- The foot of a drone's leg, lying fore and aft. 600 a year.
- Datum: its middle. Two leg fittings hold it at 30 mm either side, each with an 18.1 mm bore, 20 mm long.
- A rubber cap goes on each end: 27 mm outside, 17.5 mm bore, 30 mm deep, closed by 4 mm of rubber. Only the caps touch the ground.
- For standing on slopes, the ground contact must lie at least 200 mm from the middle.
- Worst landing: the whole 21 kg, 206 N, on one cap.
- Wet grass, grit, -10 to 50 °C.

Fittings and caps both want an 18 mm round, and nothing is screwed to it, so the skid is plain tube: 18 × 1 mm, sawn to 442 mm and anodised. With the caps on, it puts the ground contact about 210 mm from the middle.

The overhang sets the material. From the outer edge of a leg fitting to the contact is 170 mm, so 206 N makes 35 N·m. The tube's section modulus is 215 mm³, which gives 163 MPa. 6061 would hold that with a factor of about 1.7. Landings are seldom gentle, so I use 7075-T6, which leaves about three times to yield at nearly the same mass.

There are no holes. The fittings are bonded on, and the caps grip by their 0.5 mm smaller bore.

CAD program (CadQuery, mm):

```python
"""Skid. Z runs along it from one end; the brief's datum, its middle, lies at z = 221."""

import cadquery as cq

SKID_D = 18
SKID_WALL = 1
SKID_L = 442

d = SKID_D
wall = SKID_WALL
length = SKID_L

length_of_tube = (
    cq.Workplane("XY")
    .circle(d / 2)
    .circle(d / 2 - wall)
    .extrude(length)
)

result = length_of_tube
```
